The deck closes a delivery robot's wheel base and carries the cargo body. Datum: midway between the drive wheels, front toward −x, mm.

- It rests on four posts at (±195, ±104), M6.
- Four spacers, M6, at (−90, ±120) and (155, ±110) bring down 45 kg, doubled on bumps.
- It locates four wheel guides, with 8 mm spigots 2.5 long, at (±45, ±127).
- A scanner stands at (−150, 0): M3 on a 40 mm square, with its plug passing down the middle through a 20 mm hole.
- The base shell is screwed on from above, M4, at (−165, ±95) and (40, ±95).
- Cable plugs need 32 mm holes at (122, ±160) and (180, 0).
- Brake levers, 3 thick, pass at y ±151.5 and sweep 51 mm along x.
- Sensor leads rise at the front middle, ahead of x −192.
- Warm circuit boards lie below the middle.
- Room: 430 × 390, front corners rounded.
- 2,000 a year.

A flat plate can do all of this, so the deck is laser-cut S235, 3 mm thick and zinc plated. It measures 410 × 370, with corner radii of 85 at the front and 50 at the rear.

A window of 190 × 140 over the circuit boards saves weight and lets their warm air rise. It also leaves a section 230 mm wide at its front end, where the deck bends most. Taken as a beam between the posts, the deck sees about 19 N m there: 19,000 / (230 × 3² / 6) = 55 MPa, or 110 MPa on a bump, under half of S235's yield.

The four guide seats are reamed to 8 mm in a jig, because they must line up with the plate below. The lever slots are 56 × 7, which leaves 2 mm beside each lever and a little at the ends of its sweep.

Shell screws go into clinch nuts, since 3 mm is thin for an M4 thread. A notch in the front edge passes the sensor leads.

The part in FreeCAD (millimetres):

```python
"""Deck."""

import FreeCAD as App
import Part
from FreeCAD import Vector

SIDES = (-1, 1)
PLATE_T = 3
CLEAR = {3: 3.4, 4: 4.5, 5: 5.5, 6: 6.6}
CLINCH_D = 5.4
DECK_X, DECK_Y, DECK_R, SONAR_NOTCH = 205, 185, (85, 50), (-192, 28)
POST_X = 195
POST_Y = 104
SPACER_AT = [(x, side * y) for x, y in ((-90, 120), (155, 110)) for side in SIDES]
CUP_AT = [(x, side * 95) for x in (-165, 40) for side in SIDES]
TRUNK_HOLE = (122, 160)
SONAR_HOLE_X = 180
SCANNER_X = -150
SCANNER_PITCH = 40
WHEEL_Y = 188
BRAKE_MAGNET = 11
LEVER_T = 3
LEVER_SLOT = (56, 7)
CARRIER_W = 30
GUIDE_X = 45
GUIDE_Y = 127
GUIDE_SEAT = 8
AXLE_END = GUIDE_Y - CARRIER_W / 2 - WHEEL_Y
BRAKE_AT = AXLE_END + CARRIER_W
LEVER_AT = BRAKE_MAGNET - LEVER_T
PLUG_HOLE = 20
TRUNK_WAY = 32


def both_sides(points):
    return [(x, side * y) for x, y in points for side in SIDES]


def outline(x0, x1, y0, y1, radii, z=0):
    """A rounded rectangle at height z; radii is one size, or (at x0, at x1)."""
    r0, r1 = radii if isinstance(radii, tuple) else (radii, radii)
    corners = [
        (x0 + r0, y0 + r0, r0, 180),
        (x1 - r1, y0 + r1, r1, 270),
        (x1 - r1, y1 - r1, r1, 0),
        (x0 + r0, y1 - r0, r0, 90),
    ]
    arcs = [Part.makeCircle(r, Vector(x, y, z), Vector(0, 0, 1), a, a + 90) for x, y, r, a in corners]
    edges = []
    for arc, following in zip(arcs, arcs[1:] + arcs[:1]):
        edges += [arc, Part.makeLine(arc.Vertexes[-1].Point, following.Vertexes[0].Point)]
    return Part.Face(Part.Wire(edges))


def grid(pitch, about=(0, 0)):
    return [(about[0] + i * pitch[0] / 2, about[1] + j * pitch[1] / 2) for i in SIDES for j in SIDES]


def bores(points, d, depth=12):
    """Cutters for holes at points of the XY plane, reaching to both sides of it."""
    return [Part.makeCylinder(d / 2, 2 * depth, Vector(x, y, -depth)) for x, y in points]


def opening(x0, x1, y0, y1, radius, depth=6):
    """A cutter for a window with round corners."""
    return outline(x0, x1, y0, y1, radius, -depth).extrude(Vector(0, 0, 2 * depth))


POSTS = grid((2 * POST_X, 2 * POST_Y))
GUIDES = [(x, side * GUIDE_Y) for side in SIDES for x in (-GUIDE_X, GUIDE_X)]
SCANNER_HOLES = grid((SCANNER_PITCH, SCANNER_PITCH), (SCANNER_X, 0))
DECK_WAYS = [*both_sides([TRUNK_HOLE]), (SONAR_HOLE_X, 0)]


def lever_slots():
    """The brakes' hand levers stand up through these into the space above the deck"""
    (length, wide), y = LEVER_SLOT, WHEEL_Y + BRAKE_AT + LEVER_AT + LEVER_T / 2
    return [opening(-length / 2, length / 2, side * y - wide / 2, side * y + wide / 2, 2) for side in SIDES]


part = outline(-DECK_X, DECK_X, -DECK_Y, DECK_Y, DECK_R).extrude(Vector(0, 0, PLATE_T))
part = part.cut(opening(15 - 190 / 2, 15 + 190 / 2, -140 / 2, 140 / 2, 20))  # lightens it, and lets the boards' warm air rise
part = part.cut(bores(POSTS + SPACER_AT, CLEAR[6]) + bores(GUIDES, GUIDE_SEAT) + bores(CUP_AT, CLINCH_D) + bores(SCANNER_HOLES, CLEAR[3]))
part = part.cut(bores(DECK_WAYS, TRUNK_WAY) + bores([(SCANNER_X, 0)], PLUG_HOLE))
part = part.cut([opening(-DECK_X - 10, SONAR_NOTCH[0], -SONAR_NOTCH[1], SONAR_NOTCH[1], 6), *lever_slots()])

result = part
Part.show(result)
```
